At the tail of a long-range drone, one part holds the video antenna's socket and the satellite receiver. Datum: board stack centre, y aft, z = 0 on the lower plate.

- It fixes to two 5 mm round posts at (±12.5, 95), by hand, without tools. The deck closes over them at z = 25, and a tray below reaches z = 8.
- The deck is 2.5 mm thick, ends at y = 99 and is notched round the socket.
- Antenna socket at (0, 98.3): 6.35 mm thread, 9.5 mm long, above a hexagon flange 8 mm across flats and 2 mm thick. It goes in from below, must not turn as the mast is screwed on, and must end below the deck's top. The mast's nut needs a 9.6 mm circle.
- Satellite module: 18 x 18 x 4 mm, with a 1.5 mm antenna on top and a lead from the front. It needs open sky while the craft flies nose down.
- Knocks on the mast; wet landings. 3,000 a year.

Knocks on the mast should bend this part and not break the socket, so it is moulded in TPU.

Two sleeves push over the posts. Their bores are 4.9 mm, 0.1 mm tight, with walls of about 2 mm. They reach from z = 11 up to the deck, which keeps them from lifting off.

Between them a 12 mm column holds the socket. A hexagonal recess below takes the flange and stops it turning. Above a 4.5 mm web, a 9.6 mm well makes room for the mast's nut. The socket ends at z = 27, 0.5 mm under the deck's top.

Behind the deck an open pocket, 17.6 mm wide, grips the 18 mm module between two soft walls without screws. Its floor slopes down 10° to the rear, so the antenna lies level when the craft flies 10° nose down. A 3 mm slot lets the module's lead through from the front.

After a wet landing a closed rear wall would hold water up to 4.5 mm deep round the module. So that wall has a notch 6 mm wide, down to the pocket's floor, and the slope leads the water out. The 5.8 mm of wall left on each side of the notch still keeps the module from sliding out to the rear.

The outer walls have draft, and the hexagon widens downward for its core.

CAD program (FreeCAD, mm):

```python
"""Tail mount. Two sleeves on the rear standoffs, the seat of the antenna socket between them, and the sloping pocket of the satellite module.

z = 0 here lies 13.5 mm below the brief's: the lower plate's top is at BAY_Z.
"""

import math
import FreeCAD as App
import Part
from FreeCAD import Vector

PLATE_T = 2.5
ARM_T = 6
POST_L = 25
ARM_Z = 5
CLAMP_Z = ARM_Z + ARM_T
BAY_Z = CLAMP_Z + PLATE_T
DECK_Z = BAY_Z + POST_L
TAIL_POST = (12.5, 95)
POST_D = 5
DRAFT = 1
SOFT_GRIP = 0.2  # a side, where TPU grips
SOFT_PLAY = 0.1
POST_SEAT = POST_D - 0.1
TAIL_Z, SLEEVE_D = 24.5, 9.4
TAIL_WEB = (97, 102.5)
TAIL_LIP_Y, TAIL_LIP_W, TAIL_LIP_H = 99.4, 26, 2
POCKET_W, POCKET_END, POCKET_H, POCKET_SLOPE, POCKET_DEEP = 23, 124.5, 8, 10, 4.5
POCKET_Z = 26.5
GPS_WAY_X, GPS_WAY_W, GPS_WAY_Z = -7.3, 3, 35
DRAIN_W = 6  # a notch in the pocket's rear wall, down to the floor, lets water out
SMA_D = 6.35
SMA_L = 9.5
SMA_AF = 8
SOCKET_D, SOCKET_Y, SOCKET_WEB, WELL_D = 12, 98.3, 4.5, 9.6  # the well takes the mast's coupling nut
SMA_Z = DECK_Z + TAIL_LIP_H - SMA_L
GPS_W = 18
GPS_Y = 113.3


def outline(corners, z, inset=0):
    """A wire at height z from square corners (x, y, radius), counter-clockwise, each rounded by a tangent arc."""
    spots = [Vector(c[0], c[1], z) for c in corners]
    arcs = []
    for k, p in enumerate(spots):
        back = (spots[k - 1] - p).normalize()
        on = (spots[(k + 1) % len(spots)] - p).normalize()
        turn = 1 if on.cross(back).z > 0 else -1  # -1 at an inner corner
        p = p + (back + on) * (turn * inset)
        radius = corners[k][2] - turn * inset
        crown = p + (back + on) * (radius * (1 - math.sqrt(0.5)))
        arcs.append((p + back * radius, crown, p + on * radius))
    edges = []
    for k, arc in enumerate(arcs):
        edges.append(Part.LineSegment(arcs[k - 1][2], arc[0]).toShape())
        edges.append(Part.Arc(*arc).toShape())
    return Part.Wire(edges)


def drafted(corners, z, height):
    """A solid on an outline, its walls leaning inwards by DRAFT."""
    inset = height * math.tan(math.radians(DRAFT))
    return Part.makeLoft([outline(corners, z), outline(corners, z + height, inset)], True, True)


def right(corners):
    return [(-c[0], *c[1:]) for c in corners]


def both(spots):
    return [*spots, *right(spots)]


def whole(half):
    """The corners of an outline that is symmetric about x = 0."""
    return [*half, *right(half)[::-1]]


def polar(radius, angle):
    return (radius * math.cos(math.radians(angle)), radius * math.sin(math.radians(angle)))


def pocket_plane(height):
    """A placement that slopes with the satellite module's pocket, this high above the pocket's underside."""
    return App.Placement(Vector(0, TAIL_WEB[1], POCKET_Z + height), App.Rotation(Vector(1, 0, 0), -POCKET_SLOPE))


def tail_underside(width):
    """All that lies under the tail mount."""
    run = 2 * (POCKET_END - TAIL_WEB[1])
    drop = run * math.tan(math.radians(POCKET_SLOPE))
    step = [(TAIL_WEB[1] - run, TAIL_Z), (TAIL_WEB[1] - 2, TAIL_Z), (TAIL_WEB[1], POCKET_Z), (TAIL_WEB[1] + run, POCKET_Z - drop), (TAIL_WEB[1] + run, 0), (TAIL_WEB[1] - run, 0)]
    points = [Vector(-width / 2, y, z) for y, z in step]
    return Part.Face(Part.makePolygon(points + points[:1])).extrude(Vector(width, 0, 0))


def hexagon(across, z):
    """A hexagonal wire around the socket's axis."""
    corners = [polar(across / 2 / math.cos(math.radians(30)), 60 * k) for k in range(6)]
    points = [Vector(x, SOCKET_Y + y, z) for x, y in corners]
    return Part.makePolygon(points + points[:1])


low = TAIL_Z - 3
rise = DECK_Z - low
top = DECK_Z + TAIL_LIP_H
x, y = TAIL_POST
body = [(x - SLEEVE_D / 2, TAIL_WEB[0], 0.5), (x - SLEEVE_D / 2, y - SLEEVE_D / 2, 4.5), (x + SLEEVE_D / 2, y - SLEEVE_D / 2, 4.5), (x + SLEEVE_D / 2, TAIL_WEB[1], 4)]

mount = drafted(whole([(POCKET_W / 2, TAIL_WEB[1] - 1, 0.5), (POCKET_W / 2, POCKET_END, 2)]), low, rise)
above = Part.makeBox(2 * POCKET_W, 2 * POCKET_W, rise, Vector(-POCKET_W, -POCKET_W / 2, 0))
above.Placement = pocket_plane(POCKET_H)
mount = mount.cut(above)

gps_y = GPS_Y - TAIL_WEB[1] + 0.4
gps_w = GPS_W - 2 * SOFT_GRIP
seat = Part.makePlane(gps_w, GPS_W + 1, Vector(-gps_w / 2, gps_y - (GPS_W + 1) / 2, 0))
drain = Part.makePlane(DRAIN_W, GPS_W, Vector(-DRAIN_W / 2, gps_y, 0))  # runs out through the rear wall
for floor in (seat, drain):
    floor.Placement = pocket_plane(POCKET_H - POCKET_DEEP)
    mount = mount.cut(floor.extrude(Vector(0, 0, POCKET_H)))

mount = mount.fuse(drafted(whole(body), low, rise))
socket_h = top - TAIL_Z
socket_top = SOCKET_D / 2 - socket_h * math.tan(math.radians(DRAFT / 2))
mount = mount.fuse(Part.makeCone(SOCKET_D / 2, socket_top, socket_h, Vector(0, SOCKET_Y, TAIL_Z)))
mount = mount.cut(Part.makeBox(2 * SOCKET_D, SOCKET_D, TAIL_LIP_H, Vector(-SOCKET_D, TAIL_LIP_Y - SOCKET_D, DECK_Z)))
lip = whole([(TAIL_LIP_W / 2, TAIL_LIP_Y, 1), (TAIL_LIP_W / 2, TAIL_WEB[1] - 0.5, 1)])
mount = mount.fuse(drafted(lip, DECK_Z, TAIL_LIP_H)).removeSplitter()

mount = mount.cut(tail_underside(2 * POCKET_W))
mount = mount.cut(Part.makeBox(GPS_WAY_W, 2 * POCKET_H, POCKET_H, Vector(GPS_WAY_X - GPS_WAY_W / 2, TAIL_WEB[0] - POCKET_H, GPS_WAY_Z)))
for x, y in both([TAIL_POST]):
    mount = mount.cut(Part.makeCylinder(POST_SEAT / 2, top + 1, Vector(x, y, 0)))
mount = mount.cut(Part.makeCylinder(SMA_D / 2 - SOFT_PLAY, top + 1, Vector(0, SOCKET_Y, 0)))
well = SMA_L - SOCKET_WEB
mount = mount.cut(Part.makeCylinder(WELL_D / 2, well, Vector(0, SOCKET_Y, top - well)))
spread = 2 * (SMA_Z - TAIL_Z) * math.tan(math.radians(DRAFT))
mount = mount.cut(Part.makeLoft([hexagon(SMA_AF + spread, TAIL_Z), hexagon(SMA_AF, SMA_Z)], True, True))

result = mount.removeSplitter()
Part.show(result)
```
